Front housing of a 50 W servo motor, 5,000 a year. Measure forward from its rear joint face.

- Stator stack: Ø35, from 2.5 to 18.5. A tab on it, 2.4 wide and 1 proud, sets its angle at 60°. Coil ends reach 21.8, the stand-offs on their former's Ø33 rim 22.7. It is potted in place and gives off some 20 W, which must reach the plate.
- Ball bearing 8 × 19 × 6 from 24, held by a snap ring in a Ø19.6 groove, 1.1 wide. Shaft seal 22 × 7 from 32.
- Plate at 26: Ø30 H6 bore, 9.5 deep; M4 threads on a 46 mm circle at 135° and 315°; an O-ring between Ø32.5 and Ø35.5. A ring on the plate, Ø58 inside, surrounds the housing from 23.5 to 26.
- A turning hub starts at 41.
- Rear housing: Ø36 spigot, 2 high; M3 screws on the same circle at 45° and 225°, reaching in 5.2.

The motor passes a Ø66 bore. Bearing and both spigots must run true, since a gear is driven directly.

Heat has to flow from the stack to the plate, and the shape has many steps, so the housing is die-cast in A380. The seats are turned afterwards.

It is 40 mm square at the joint and widens forward by 0.5° of draft. The Ø35 bore ends at a shoulder that stops the stack. A cast keyway, 2.7 wide, takes the tab. The roof over the coils rises with them and stays 1.6 mm clear.

In front, a Ø30 spigot 3 high enters the plate, and a Ø27 nose carries bearing and seal up to 39.5, which leaves 1.5 to the hub. The Ø36 register is 2.3 deep, so the joint faces meet before the spigot bottoms.

Two corners are fluted for the M4 heads, under lugs 4.5 thick. Behind these flutes the wall at the register is only 1.2 mm, the thinnest place. The other two corners hold blind M3 threads, 6.5 deep.

CAD program (CadQuery, mm):

```python
"""Stator housing. Its rear joint face lies on z = 0, front up; the constants that end in _Z count from 54.5 below that face."""

import math
import cadquery as cq

GEAR_FIT = 0.01  # off the diameter of the Ø30 spigot, which must run true
LEAD = 0.4  # lead-in chamfer of pilots and seats
DRAFT = 0.5  # of the outside; the cores have 1 or 2 degrees
PITCH = {2: 0.4, 2.5: 0.45, 3: 0.5, 4: 0.7, 5: 0.8}
CLEAR = {2: 2.4, 2.5: 2.9, 3: 3.4, 4: 4.5}
SEAM_Z = 54.5  # joint between the motor's housings
FACE_Z = 80.5  # motor face, underside of the plate
FRAME_W, FRAME_CORNER = 40, 1.5
FRAME_PCD, FLUTE_R = 46, 3.8
MOUNT_ANGLES, MOUNT_EDGE = (135, 315), 2.5  # flutes of the two screws into the plate
TIE_ANGLES = (45, 225)  # the two screws that join the housings; this one has no flutes for them
LUG_H = 4.5
TIE_THREAD_H = 6.5
CORNER_CORE_D, CORNER_CORE_H = 4.5, 13
PILOT_D, PILOT_H, NOSE_D, NOSE_Z = 30, 3, 27, 94
REGISTER_D, REGISTER_H = 36, 2
POCKET_D, POCKET_Z, POCKET_DRAFT, POCKET_FILLET = 33.8, 77, 2, 0.8  # room for the coil ends
ROOF_Z, ROOF_CONE = 78, (22.5, 29)  # its roof rises with the coils and stays 1.6 clear of them
FRONT_BEARING, FRONT_Z, FRONT_SHOULDER = (8, 19, 6), 78.5, 16  # 698
BORE_CLIP = (19.6, 1, 1.1)
SEAL_D = 22
SEAL_Z = 86.5
CLIP_Z = FRONT_Z + FRONT_BEARING[2]
SHEET, SHEETS, STACK_Z = 0.5, 32, 57
STACK_H = SHEET * SHEETS
STATOR_D = 35
TAB_W, TAB_H, TAB_ANGLE, TAB_PLAY = 2.4, 1, 60, 0.3  # keys the stack to its housing


def polar(d, angle):
    return d / 2 * math.cos(math.radians(angle)), d / 2 * math.sin(math.radians(angle))


def spots(d, angles):
    return [polar(d, a) for a in angles]


def level(z):
    return cq.Workplane("XY", origin=(0, 0, z))


def disc(d, z, height):
    return level(z).circle(d / 2).extrude(height)


def lean(depth, angle=DRAFT):
    return depth * math.tan(math.radians(angle))


def rims(part, d, z):
    """The circular edges of diameter d at height z."""
    return (
        part.edges("%CIRCLE")
        .filter(lambda e: abs(e.radius() - d / 2) < 0.005 and abs(e.Center().z - z) < 0.005)
        .vals()
    )


def drill_depth(thread, depth):
    return depth + 1.6 * PITCH[thread]


def tapped(thread, depth, points):
    """Blind threads with their core holes, from z = 0 upward."""
    core = level(0).pushPoints(points).circle((thread - PITCH[thread]) / 2).extrude(drill_depth(thread, depth))
    return level(0).pushPoints(points).circle(thread / 2).extrude(depth).union(core)


def fluted_outline(z):
    """The motor's section at height z; it narrows toward the rear by the draft."""
    grow = lean(z - SEAM_Z)
    half, flute = FRAME_W / 2 + grow, FLUTE_R - grow
    corner, edge = FRAME_CORNER + grow, MOUNT_EDGE + grow
    screw = polar(FRAME_PCD, 45)[0]
    wall = screw - flute
    outline = level(z - SEAM_Z).moveTo(half, edge - wall)
    for s in (1, -1):
        outline = (
            outline.lineTo(s * half, s * (half - corner))
            .tangentArcPoint((s * (half - corner), s * half), relative=False)
            .lineTo(s * (edge - wall), s * half)
            .tangentArcPoint((-s * wall, s * (half - edge)), relative=False)
            .lineTo(-s * wall, s * screw)
            .tangentArcPoint((-s * screw, s * wall), relative=False)
            .lineTo(s * (edge - half), s * wall)
            .tangentArcPoint((-s * half, s * (wall - edge)), relative=False)
        )
    return outline.close()


def stator_housing_skin():
    """The outside as cast; z = 0 is the joint to the rear housing."""
    top = FACE_Z - SEAM_Z
    grow = lean(top)
    square = cq.Sketch().rect(FRAME_W + 2 * grow, FRAME_W + 2 * grow).vertices().fillet(FRAME_CORNER + grow)
    lugs = level(top).placeSketch(square).extrude(-LUG_H, taper=DRAFT)
    fluted = fluted_outline(FACE_Z - LUG_H).extrude(LUG_H - top, taper=DRAFT)
    cores = (
        level(top)
        .pushPoints(spots(FRAME_PCD, TIE_ANGLES))
        .circle(CORNER_CORE_D / 2)
        .extrude(-CORNER_CORE_H, taper=2)
    )
    return lugs.union(fluted).cut(cores)


def coil_pocket():
    """The cast room for the upper coil ends."""
    low, boss, high = STACK_Z + STACK_H - 1 - SEAM_Z, POCKET_Z - SEAM_Z, ROOF_Z - SEAM_Z
    top = POCKET_D / 2 - lean(high - low, POCKET_DRAFT)
    pocket = (
        cq.Workplane("XZ")
        .polyline([
            (0, low),
            (POCKET_D / 2, low),
            (top, high),
            (ROOF_CONE[1] / 2, high),
            (ROOF_CONE[0] / 2, boss),
            (0, boss),
        ])
        .close()
        .revolve(360, (0, 0, 0), (0, 1, 0))
    )
    return pocket.newObject(rims(pocket, 2 * top, high)).fillet(POCKET_FILLET)


def tab_way():
    """The cast keyway for the stack's tab; it widens toward the joint."""
    top = STACK_Z + STACK_H + 0.5 - SEAM_Z
    section = cq.Sketch().rect(2 * (TAB_H + 0.5), TAB_W + TAB_PLAY).vertices().fillet(0.5)
    return (
        cq.Workplane("XY", origin=(STATOR_D / 2, 0, top))
        .placeSketch(section)
        .extrude(-top - 1, taper=-1)
        .rotate((0, 0, 0), (0, 0, 1), TAB_ANGLE)
    )


face, nose, pilot = FACE_Z - SEAM_Z, NOSE_Z - SEAM_Z, PILOT_D - GEAR_FIT
housing = (
    stator_housing_skin()
    .union(disc(pilot, face, PILOT_H))
    .union(disc(NOSE_D, face, nose - face))
    .cut(coil_pocket())
    .cut(disc(STATOR_D, 0, STACK_Z + STACK_H - SEAM_Z))
    .cut(disc(REGISTER_D, 0, REGISTER_H + 0.3))
    .cut(disc(FRONT_SHOULDER, 0, nose))
    .cut(disc(FRONT_BEARING[1], nose, FRONT_Z - NOSE_Z))
    .cut(disc(SEAL_D, nose, SEAL_Z - NOSE_Z))
    .cut(disc(BORE_CLIP[0], CLIP_Z - SEAM_Z, BORE_CLIP[2]))
)
housing = housing.newObject(
    rims(housing, pilot, face + PILOT_H) + rims(housing, NOSE_D, nose) + rims(housing, SEAL_D, nose)
).chamfer(LEAD)
housing = housing.newObject(
    rims(housing, REGISTER_D, 0)
    + rims(housing, STATOR_D, REGISTER_H + 0.3)
    + rims(housing, FRONT_BEARING[1], SEAL_Z - SEAM_Z)
).chamfer(0.3)
mount_holes = level(face).pushPoints(spots(FRAME_PCD, MOUNT_ANGLES)).circle(CLEAR[4] / 2).extrude(-LUG_H)
housing = (
    housing.cut(tab_way())
    .cut(mount_holes)
    .cut(tapped(3, TIE_THREAD_H, spots(FRAME_PCD, TIE_ANGLES)))
)

result = housing
```
